A glass-fibre bandage holds the magnets on a motor's rotor, and its edges must not fray or lift at 6,000 rpm. At each end it runs onto the rim of an aluminium end plate: measured outward from the end of the rotor's core, the bandage is 54.0 mm across from 2 to 5 mm, the bare rim is 53.4 mm across up to a 0.5 mm chamfer at its end face, which lies at 6 mm, and the rim's bore is 48 mm. A ring is needed to trap each edge, 10,000 a year. The finished rotor is pushed through a 57 mm stator bore, and it may reach 130 °C.

The ring must squeeze the bandage's edge and cover its end, so it is a short sleeve with an inward lip. The seat is 53.94 mm, a grip of 0.06 mm on the bandage. Even if the bandage did not give at all, that would stress the ring to 70,000 × 0.06 / 54 = 78 MPa, which 6061-T6 carries easily. From 20 to 130 °C the ring grows by 0.0000236 × 110 × 54 = 0.14 mm, more than the grip, but the aluminium rim under the glass grows as much, so the ring stays tight. Steel so near the magnets would also draw off some of their flux.

The lip is 1 mm thick with a 51 mm bore. It stops against the rim's end face, which sets the ring's place without measuring. At 4.8 mm long, the ring then starts 2.2 mm from the core, just clear of the slope where the bandage comes down. A short taper at the mouth leads it over the glass.

The outside is 56 mm, leaving 0.5 mm a side in the stator bore. The ring is turned from tube in one chucking and parted off.

The part in build123d (millimetres):

```python
"""Bandage ring. Its mouth is at z = 0, 2.2 mm out from the end of the rotor's core; z points away from the core."""

from build123d import *

PRESS = 0.06
ROTOR_D = 49.4
MAGNET_T = 3
MAGNET_R = ROTOR_D / 2 + MAGNET_T
BANDAGE_T = 0.3
RIM_R = 26.7
RING_L, RING_LIP, RING_BORE = 4.8, 1, 51


def outline(points, plane=Plane.XY):
    """A sketch through (x, y) or (x, y, corner radius) points."""
    corners = [p[:2] for p in points]
    if sum(a[0] * b[1] - a[1] * b[0] for a, b in zip(corners, corners[1:] + corners[:1])) < 0:
        corners.reverse()
    with BuildSketch(plane) as sketch:
        Polygon(*corners, align=None)
        for x, y, radius in (p for p in points if len(p) == 3):
            fillet(sketch.vertices().sort_by_distance((x, y, 0))[0], radius)
    return sketch.sketch


def section(points):
    return outline(points, Plane.XZ)


RING_D = 2 * (MAGNET_R + BANDAGE_T)
RING_SEAT_R = RIM_R + BANDAGE_T - PRESS / 2
RING_INSIDE = [(RING_SEAT_R + 0.3, 0), (RING_SEAT_R, 0.6), (RING_SEAT_R, RING_L - RING_LIP), (RING_BORE / 2, RING_L - RING_LIP), (RING_BORE / 2, RING_L)]

with BuildPart() as ring:
    revolve(section([*RING_INSIDE, (RING_D / 2, RING_L), (RING_D / 2, 0)]), Axis.Z)

result = ring.part
```
